Base plate of a two-wheel classroom robot. Datum: wheel axle and centre line, +y to the tail, +x to the robot's left. Screws are M3.
1. Drive hangers: necks 2 x 13.5 at x = ±30 and ±50.8, y = 20.5. Inner ones drop in, outer ones slide in sideways.
2. Castor holes: (±14, 101), (±14, 125). A cell holder lies flat over y = 63 to 121, screwed at (±22.5, 92).
3. Posts: controller (-12.5, -20.5), (-11.3, 27.8), (39.5, -15.4); shelf (±10.5, -35); line sensors (±16, -68), adjustable sideways, their boards 20 below the plate and reaching y = -92.
4. Switch opening: 8.5 x 13.5 at (-41, 107). Wires pass at (0, -52), (±43, 61), (-41, 76) and (-41, 92).
5. Tyres fill x = ±55 to ±80, y = ±33; shield them from obstacles ahead.
6. Loads: 50 N down at (0, 55), floor supports at y = 0 and 126; 50 N rearward on the nose.
7. 10,000 a year; no mould over 100 mm.

The plate is far longer than 100 mm, so it can't be moulded. I cut it by laser from 2.5 mm acrylic, which makes every opening in one pass.

The hand gives 50 × 55 × 71 / 126 = 1,550 N mm. Over about 97 mm of sound width that is 15 MPa, before the vents' corners add to it.

The waist, 103 mm wide, clears each tyre by 3.5 mm. Ahead of the tyres the wings reach x = ±82, 2 mm past them.

Inner hangers get closed slots with 0.1 mm of play a side. Outer ones get notches open at the edge, with rounded mouths. Round reliefs take the sharp corners out of both.

The castor's front holes lie under the cell holder, so they are countersunk after cutting. A 62 mm slot across the nose lets the line sensors move. A nose that ended at y = -79, on the arc that the wings continue, would leave the sensors' boards 13 mm ahead of it to take the blow from a flat wall. So the nose comes forward to y = -94, 2 mm past the boards, over x = ±37, since the slot lets them out to x = ±36.4. From there it slopes back to (±50, -71), with its corners rounded to 2 mm.

That nose covers the sensors' trimmers. Two 6 mm wide slots along y = -82, their end centres at x = 4 and 26 and at x = -10 and -32, let a screwdriver down to them wherever each board is set on its own side of the centre line. The 9 mm strip ahead of these spans 28 mm and, as a free beam, sees 10 MPa from the push on the nose. The 9.4 mm strip behind them would see 21 MPa if it took the whole push alone, as a free beam across the 62 mm slot.

CAD program (FreeCAD, mm):

```python
"""Deck."""

import math

import FreeCAD as App
import Part
from FreeCAD import Vector

SIDES = (1, -1)  # the robot's left, then its right
SHEET, THIN_SHEET = 2.5, 2  # black acrylic: this plate; the drive hangers, called tabs below
SLOT_PLAY, RELIEF_R = 0.2, 0.6  # round reliefs take the notch out of loaded inside corners
M3_CLEAR = 3.2
SUNK_HEAD, SUNK_CLEAR = 6.72, 3.4  # ISO 10642 M3
CASE_T = 18.8
CASE_X = 40.4  # the seam of the gearmotor's case, from the centre line
MOUNT_X = -20.5
DECK_W, BUMPER_W, BUMPER_Y, NOSE_Y, TAIL_CORNER_Y, TAIL_Y = 103, 164, -44, -94, 124, 131  # the wings stand 2 outside the tyres, the nose 2 ahead of the line sensors' boards
NOSE_FLAT, WING_BOW_Y = 74, -79  # width of the nose's front; where the arc that the wings continue crosses the centre line
NOSE_CORNER, CORNER_R = (50, -71), 2  # where the nose runs into the wings; on the wings' tips and the other corners
NOSE_SLOT_Y, NOSE_SLOT_L, WING_SLOT = -68, 62, ((39, -65.5), (70, -49))
TRIMMER_SLOTS, TRIMMER_SLOT = [(15, -82), (-21, -82)], (28, 6)  # a screwdriver's way down to the line sensors' trimmers
NOSE_HOLES = [(7.5, -74.5), (48, -66.5), (61, -59.5), (43, -35)]
FRONT_VENTS, FRONT_VENT = [(x, -45) for x in (27, 35, 43)], (4.5, 7)
REAR_VENTS, REAR_VENT = [(41, y) for y in (76, 84, 92)], (9, 4.5)
WIRE_WELL_Y, WIRE_WELL_D = -52, 21
SPARE_HOLES = [(0, -20), (0, -5), (0, 10), (0, 25), (10, 7), (-10, 7), (44, 120), (-44, 120)]
SPARE_SLOT_AT, SPARE_SLOT_L = (19, 49), 13  # lengthwise, the way that the deck spans
LEAD_HOLE_AT, LEAD_HOLE_D = (43, 61), 6
TAB_W = 13.5
NOTCH_LEAD = 0.6
TAB_X = (CASE_X - (CASE_T + THIN_SHEET) / 2, CASE_X + (CASE_T + THIN_SHEET) / 2)
CASTOR_Y = 113
CASTOR_PITCH = (28, 24)
CASTOR_REAR, CASTOR_FRONT = ([(a * CASTOR_PITCH[0] / 2, CASTOR_Y + b * CASTOR_PITCH[1] / 2) for a in SIDES] for b in SIDES)
HOLDER_Y = 92
CELL_PITCH = 15
HOLDER_SCREW_X = 1.5 * CELL_PITCH
SWITCH_AT = (-41, 107)
SWITCH_CUT = (8.5, 13.5)
POST_AT = (10.5, -35)
UNO_AT = (-26.5, -23)
UNO_HOLES = [(13.97, 2.54), (15.24, 50.8), (66.04, 7.62), (66.04, 35.56)]
UNO_POSTS = [(UNO_AT[0] + x, UNO_AT[1] + y) for x, y in UNO_HOLES[:3]]  # the fourth hole lies over a gearmotor


def both_sides(points):
    return [(side * x, y) for x, y in points for side in SIDES]


def prism(edges):
    """The area within edges, as thick as the sheet."""
    wire = Part.Wire(Part.sortEdges(edges)[0])
    return Part.Face(wire).extrude(Vector(0, 0, SHEET))


def upright_edges(shape):
    return [e for e in shape.Edges if e.BoundBox.ZLength > SHEET / 2]


def tab_slot(wider=0):
    """Room for a motor tab's neck, with a relief in each corner."""
    x, y = (THIN_SHEET + SLOT_PLAY + wider) / 2, (TAB_W + SLOT_PLAY) / 2
    cx, cy = x - RELIEF_R / 2, y - 0.75 * RELIEF_R  # centre of a relief
    on_side = (x, cy - math.sqrt(RELIEF_R ** 2 - (x - cx) ** 2))
    on_end = (cx - math.sqrt(RELIEF_R ** 2 - (y - cy) ** 2), y)
    bulge = (cx + RELIEF_R * math.sqrt(0.5), cy + RELIEF_R * math.sqrt(0.5))
    curves = [Part.Arc(*[Vector(a * px, b * py, 0) for px, py in (on_side, bulge, on_end)]) for a in SIDES for b in SIDES]
    for s in SIDES:
        curves.append(Part.LineSegment(Vector(s * x, -on_side[1], 0), Vector(s * x, on_side[1], 0)))
        curves.append(Part.LineSegment(Vector(-on_end[0], s * y, 0), Vector(on_end[0], s * y, 0)))
    return prism([c.toShape() for c in curves])


def round_slot(middle, reach, width):
    """A slot whose ends are rounds about middle - reach and middle + reach."""
    a, b = middle - reach, middle + reach
    along = (b - a).normalize() * (width / 2)
    across = Vector(-along.y, along.x, 0)
    curves = [
        Part.LineSegment(a + across, b + across),
        Part.Arc(b + across, b + along, b - across),
        Part.LineSegment(b - across, a - across),
        Part.Arc(a - across, a - along, a + across),
    ]
    return prism([c.toShape() for c in curves])


def window(at, size, corner_r=0):
    box = Part.makeBox(size[0], size[1], SHEET, Vector(at[0] - size[0] / 2, at[1] - size[1] / 2, 0))
    return box.makeFillet(corner_r, upright_edges(box)) if corner_r else box


def hole(at, diameter):
    return Part.makeCylinder(diameter / 2, SHEET, Vector(at[0], at[1], 0))


def wing_centre(start, inward, tip):
    """Centre of the arc that leaves start, square to inward, and runs into the round about tip."""
    span = tip - start
    radius = (span.Length ** 2 - CORNER_R ** 2) / (2 * (span.dot(inward) - CORNER_R))
    return start + inward * radius


def arc_about(centre, start, end):
    """The shorter arc about centre from start to end."""
    middle = centre + ((start - centre) + (end - centre)).normalize() * (start - centre).Length
    return Part.Arc(start, middle, end).toShape()


half, tip = DECK_W / 2, Vector(BUMPER_W / 2 - CORNER_R, BUMPER_Y - CORNER_R, 0)
left, right = [Vector(x, y, 0) for x, y in both_sides([NOSE_CORNER])]

# Outline
nose = Part.makePolygon([right, Vector(-NOSE_FLAT / 2, NOSE_Y, 0), Vector(NOSE_FLAT / 2, NOSE_Y, 0), left])
bow = Part.Circle(right, Vector(0, WING_BOW_Y, 0), left)  # not an edge: it only gives the wings their direction
centre = wing_centre(left, (bow.Center - left).normalize(), tip)
wing_end = tip + (tip - centre).normalize() * CORNER_R
nib_end = Vector(tip.x, BUMPER_Y, 0)
wing = arc_about(centre, left, wing_end)
nib = arc_about(tip, wing_end, nib_end)
flank = Part.makePolygon([nib_end, Vector(half, BUMPER_Y, 0), Vector(half, TAIL_CORNER_Y, 0)])
one_side = [wing, nib, *flank.Edges]
other_side = [e.mirror(Vector(0, 0, 0), Vector(1, 0, 0)) for e in one_side]
tail = Part.Arc(Vector(-half, TAIL_CORNER_Y, 0), Vector(0, TAIL_Y, 0), Vector(half, TAIL_CORNER_Y, 0)).toShape()
deck = prism([*nose.Edges, *one_side, tail, *other_side])
deck = deck.makeFillet(CORNER_R, [
    e for e in upright_edges(deck)
    if abs(abs(e.CenterOfMass.x) - half) < 0.01 or e.CenterOfMass.y < NOSE_CORNER[1] + 0.01
])

# each inner tab drops into a slot; the outer one slides into a notch
slot, notch = tab_slot(), tab_slot(THIN_SHEET)
cuts = [slot.translated(Vector(x, y, 0)) for x, y in both_sides([(TAB_X[0], -MOUNT_X)])]
cuts += [notch.translated(Vector(x, y, 0)) for x, y in both_sides([(TAB_X[1] + THIN_SHEET / 2, -MOUNT_X)])]
deck = deck.cut(cuts)
deck = deck.makeFillet(NOTCH_LEAD, [
    e for e in upright_edges(deck)
    if abs(e.CenterOfMass.x) > half - 0.01 and abs(e.CenterOfMass.y + MOUNT_X) < TAB_W
])

# slots and windows for sensors, wires and the switch
cuts = [round_slot(Vector(0, NOSE_SLOT_Y, 0), Vector((NOSE_SLOT_L - M3_CLEAR) / 2, 0, 0), M3_CLEAR)]
for x, y in TRIMMER_SLOTS:
    cuts.append(round_slot(Vector(x, y, 0), Vector((TRIMMER_SLOT[0] - TRIMMER_SLOT[1]) / 2, 0, 0), TRIMMER_SLOT[1]))
for side in SIDES:
    a, b = (Vector(side * x, y, 0) for x, y in WING_SLOT)
    cuts.append(round_slot((a + b) * 0.5, (b - a) * 0.5, M3_CLEAR))
for x, y in both_sides([SPARE_SLOT_AT]):
    cuts.append(round_slot(Vector(x, y, 0), Vector(0, (SPARE_SLOT_L - M3_CLEAR) / 2, 0), M3_CLEAR))
cuts += [window(at, FRONT_VENT, 0.5) for at in both_sides(FRONT_VENTS)]
cuts += [window(at, REAR_VENT, 0.5) for at in both_sides(REAR_VENTS)]
cuts.append(window(SWITCH_AT, SWITCH_CUT))
deck = deck.cut(cuts)

# Holes
cuts = [hole((0, WIRE_WELL_Y), WIRE_WELL_D)]
cuts += [hole(at, LEAD_HOLE_D) for at in both_sides([LEAD_HOLE_AT])]
for at in [*both_sides([*NOSE_HOLES, POST_AT, (HOLDER_SCREW_X, HOLDER_Y)]), *UNO_POSTS, *CASTOR_REAR, *SPARE_HOLES]:
    cuts.append(hole(at, M3_CLEAR))
sink = (SUNK_HEAD - SUNK_CLEAR) / 2  # depth of a 90 degree countersink
for x, y in CASTOR_FRONT:  # flush under the cell holder; the castor's load comes up through spacers under the plate, so 0.1 N m is enough
    cone = Part.makeCone(SUNK_CLEAR / 2, SUNK_HEAD / 2, sink, Vector(x, y, SHEET - sink))
    cuts.append(hole((x, y), SUNK_CLEAR).fuse(cone))
deck = deck.cut(cuts)

result = deck
Part.show(result)
```
